This piece ties an upright column to a low base frame. Datum: the column's axis, x right, y to the rear, z = 0 on the table.

- The column is eight-sided, 120 mm across, and stands at z = 12. It has M8 threads at (±37, ±37).
- The frame's underside is also at z = 12. A 30 mm rail runs along x, centred on y = -75. Another runs forward from it, centred on x = -70. Both take M6 slot nuts.
- A socket panel stands on top at the rear, its outer face at y = 125, with M4 screws at (-29, 108) and (41, 108).
- A gas spring's M6 stud comes at (70, 60), and an M6 earth pin at (-70, 105).

The column leans on it with 30 N·m forward and 50 N·m sideways. Nothing may stand proud of the underside. Five a year.

Table and frame leave exactly 12 mm, so the foot is a flat plate, milled from 6061-T6 in two set-ups. All the frame and column screws enter from below and are countersunk, which keeps the underside flat.

Screwed to the rail along x alone, the column would nod by twisting that one rail. So a tongue 30 mm wide runs forward under the other rail, to y = -225, with M6 screws at y = -110, -160 and -210. The last is 135 mm ahead of the screws in the first rail, so 30 N·m comes to 30 / 0.135 = 220 N there. The inner corner at the tongue's root has a 20 mm radius, since the forward load turns through it.

Sideways, two M6 screws at x = ±50 take 50 / 0.1 = 500 N each, even without help from the table. The plate is 170 mm wide to reach the spring and the earth pin, whose threads go right through. A 60 mm hole opens the middle.

The part in FreeCAD (millimetres):

```python
"""Column foot. Bolted under the far rail, and by its tongue under a cross rail, so that the column can't nod."""

import math

import FreeCAD as App
import Part
from FreeCAD import Vector

CLEARANCE = {2: 2.4, 2.5: 2.9, 3: 3.4, 4: 4.5, 5: 5.5, 6: 6.6, 8: 9, 10: 11}  # ISO 273 medium
SUNK_HEAD = 2.24  # ISO 10642: head over thread diameter
FOOT_H = 12
RAIL = 30
CROSS_X = (-500, -70, 190)
COLUMN_Y = 320
COLUMN_W = 120
COLUMN_PORT = 37
COLUMN_FRONT = COLUMN_Y - COLUMN_W / 2
COLUMN_PORTS = [(sx * COLUMN_PORT, sy * COLUMN_PORT) for sx in (-1, 1) for sy in (-1, 1)]
FAR_RAIL_Y = COLUMN_FRONT - RAIL / 2
FOOT_W, FOOT_BACK, FOOT_BOLT, TONGUE_END, TONGUE_BOLTS, EARTH_AT = 170, 125, 50, 95, (110, 160, 210), (-70, 105)
PANEL_FOOT = 24
PANEL_X = 6
PANEL_BOLT = 35
PANEL_BOLT_Y = 7 - PANEL_FOOT
STRUT_X = 70
STRUT_Y = 380
Z = Vector(0, 0, 1)


def level(points, z):
    return [(x, y, z) for x, y in points]


def drill(shape, points, out, d, depth):
    return shape.cut([Part.makeCylinder(d / 2, depth, Vector(*p), -out) for p in points])


def funnel(shape, points, out, mouth, d):
    return shape.cut([Part.makeCone(mouth / 2, d / 2, (mouth - d) / 2, Vector(*p), -out) for p in points])


def countersink(shape, points, out, m, depth):
    shape = drill(shape, points, out, CLEARANCE[m], depth)
    return funnel(shape, points, out, SUNK_HEAD * m, CLEARANCE[m])


def outline(corners):
    """A face through corners (x, y, radius)."""
    points = [Vector(x, y, 0) for x, y, radius in corners]
    arcs = []
    for i, (x, y, radius) in enumerate(corners):
        p = points[i]
        back = (points[i - 1] - p).normalize()
        ahead = (points[(i + 1) % len(points)] - p).normalize()
        inward = (back + ahead).normalize()
        half = back.getAngle(ahead) / 2
        reach = radius / math.tan(half)
        middle = p + inward * (radius / math.sin(half) - radius)
        arcs.append((p + back * reach, middle, p + ahead * reach))
    edges = []
    for i, arc in enumerate(arcs):
        edges.append(Part.LineSegment(arcs[i - 1][2], arc[0]).toShape())
        edges.append(Part.Arc(*arc).toShape())
    return Part.Face(Part.Wire(edges))


FOOT_BOLTS = [(side * FOOT_BOLT, FAR_RAIL_Y) for side in (-1, 1)] + [(CROSS_X[1], y) for y in TONGUE_BOLTS]

a, front, end, edge = FOOT_W / 2, -COLUMN_W / 2 - RAIL, TONGUE_END - COLUMN_Y, CROSS_X[1] + RAIL / 2
foot = outline([(-a, end, 8), (edge, end, 8), (edge, front, 20), (a, front, 8), (a, FOOT_BACK, 8), (-a, FOOT_BACK, 8)]).extrude(Z * FOOT_H)
foot = countersink(foot, level(COLUMN_PORTS, 0), -Z, 8, FOOT_H)
foot = countersink(foot, [(x, y - COLUMN_Y, 0) for x, y in FOOT_BOLTS], -Z, 6, FOOT_H)
foot = drill(foot, [(PANEL_X + side * PANEL_BOLT, FOOT_BACK + PANEL_BOLT_Y, FOOT_H) for side in (-1, 1)], Z, 4, FOOT_H)
foot = drill(foot, level([(STRUT_X, STRUT_Y - COLUMN_Y), EARTH_AT], FOOT_H), Z, 6, FOOT_H)
foot = drill(foot, [(0, 0, FOOT_H)], Z, 60, FOOT_H)

result = foot.removeSplitter()
Part.show(result)
```
